- Connects a servo motor to the first stage of a robot's main reducer; 1,600 a year.
- All distances run from the motor's flange along its shaft.
- Motor shaft: 32 mm across, 58 mm long, with a 10 mm wide key and an M10 thread in its end for an M10×70 screw.
- Shaft seal 55×72×8 at 13 to 21 mm. It is already in the housing when motor and pinion are pushed in, out of sight.
- The bore behind the seal is 62 mm wide.
- The reducer's wheels take 18 teeth of module 2.5, 20° pressure angle, between 84 and 107 mm.
- Torque: 27 N m continuous, 70 N m peak, at up to 4,050 rpm, in oil.

At 70 N m the teeth carry 70 / 0.0225 = 3.1 kN. Taken on one tooth 22 mm wide, that is about 180 MPa at the root, which case-hardened 16MnCr5 bears easily. Hardening also gives the seal a hard track.

The blind assembly decides the outline. The teeth are 50 mm over their tips, so they pass the lip of a 55 mm seal without touching it. A cone from 64 back to 56 mm then spreads the lip onto the hub.

Between hub and teeth the neck is 38 mm, just under the 38.75 mm root circle, so the hob can run out. An 11 mm hole takes the screw, whose head rests on the toothed end.

The blank is turned and hobbed, and its keyway cut, before hardening. The bore and the seal track are ground last. The keyway is blind. Against solid metal the slotting tooth would have no run-out and could not part its chips, so the keyway ends in a groove in the bore from 52 to 58 mm, turned before the keyway is cut. The groove is 41 mm across, because the keyway's corners reach 39.9 mm across.

CAD program (CadQuery, mm):

```python
"""Input pinion."""

import math
import cadquery as cq

LEAD = 0.5
CLEAR_M10 = 11  # ISO 273 medium
MOTOR_SHAFT, MOTOR_REACH, MOTOR_KEY = 32, 58, 10  # IEC 60072 flange FF215
PINION_M, PINION_TEETH, PINION_FROM, PINION_TO, BACKLASH = 2.5, 18, 84, 106, 0.12
PRESSURE = math.radians(20)


def polar(radius, angle):
    return radius * math.cos(angle), radius * math.sin(angle)


def flank(module, teeth, tip, backlash, pressure):
    """An involute flank from root to tip: (radius, radians from the middle of the gap)."""
    pitch = module * teeth / 2
    base, root = pitch * math.cos(pressure), pitch - 1.25 * module

    def unrolled(radius):
        angle = math.acos(min(1, base / radius))
        return math.tan(angle) - angle

    radii = [root] + [base + (tip - base) * t for t in (0, 0.4, 1)]
    return [(r, (math.pi * module / 2 + backlash) / 2 / pitch + unrolled(r) - unrolled(pitch)) for r in radii]


def tooth_gap(module, teeth, z0, z1):
    """The gap between two teeth, lying on the x axis."""
    side = flank(module, teeth, module * (teeth / 2 + 1.15), BACKLASH, PRESSURE)
    left, right = ([polar(r, way * a) for r, a in side] for way in (1, -1))
    return (
        cq.Workplane("XY", origin=(0, 0, z0))
        .moveTo(*right[0])
        .lineTo(*right[1])
        .threePointArc(right[2], right[3])
        .lineTo(*left[3])
        .threePointArc(left[2], left[1])
        .lineTo(*left[0])
        .close()
        .extrude(z1 - z0)
    )


PINION_HUB, PINION_NECK, PINION_START, PINION_TIP = 55, 38, 6, PINION_M * (PINION_TEETH + 2)
PINION_RELIEF = (41, MOTOR_REACH - 6)  # groove down to the bore's floor, in which the slotting tooth runs out: diameter, from
KEYWAY_END, KEYWAY_DEPTH = MOTOR_REACH - 3, 3.3  # DIN 6885, 10 wide; it is blind, so its broach is a single slotting tooth, and it ends within the groove

neck = MOTOR_REACH + 6

# (diameter, z)
outside = [
    (PINION_HUB - 2 * LEAD, PINION_START),
    (PINION_HUB, PINION_START + LEAD),
    (PINION_HUB, neck - 8),
    (PINION_TIP, neck),  # the teeth pass clear of the seal's lip, and this cone leads it onto the hub
    (PINION_NECK, neck),
    (PINION_NECK, PINION_FROM),
    (PINION_TIP, PINION_FROM),
    (PINION_TIP, PINION_TO - LEAD),
    (PINION_TIP - 2 * LEAD, PINION_TO),
]
inside = [
    (MOTOR_SHAFT + 2 * LEAD, PINION_START),
    (MOTOR_SHAFT, PINION_START + LEAD),
    (MOTOR_SHAFT, PINION_RELIEF[1]),
    PINION_RELIEF,
    (PINION_RELIEF[0], MOTOR_REACH),
    (CLEAR_M10, MOTOR_REACH),
    (CLEAR_M10, PINION_TO),
]

pinion = (
    cq.Workplane("XZ")
    .polyline([(d / 2, z) for d, z in outside + inside[::-1]])
    .close()
    .revolve(360, (0, 0, 0), (0, 1, 0))
)

# a tooth lies on the x axis
gap = tooth_gap(PINION_M, PINION_TEETH, PINION_FROM, PINION_TO)
for k in range(PINION_TEETH):
    pinion = pinion.cut(gap.rotate((0, 0, 0), (0, 0, 1), (k + 0.5) * 360 / PINION_TEETH))

keyway = cq.Workplane("XY", origin=(0, 0, PINION_START)).box(
    MOTOR_SHAFT / 2 + KEYWAY_DEPTH, MOTOR_KEY, KEYWAY_END - PINION_START, centered=(False, True, False)
)

result = pinion.cut(keyway)
```
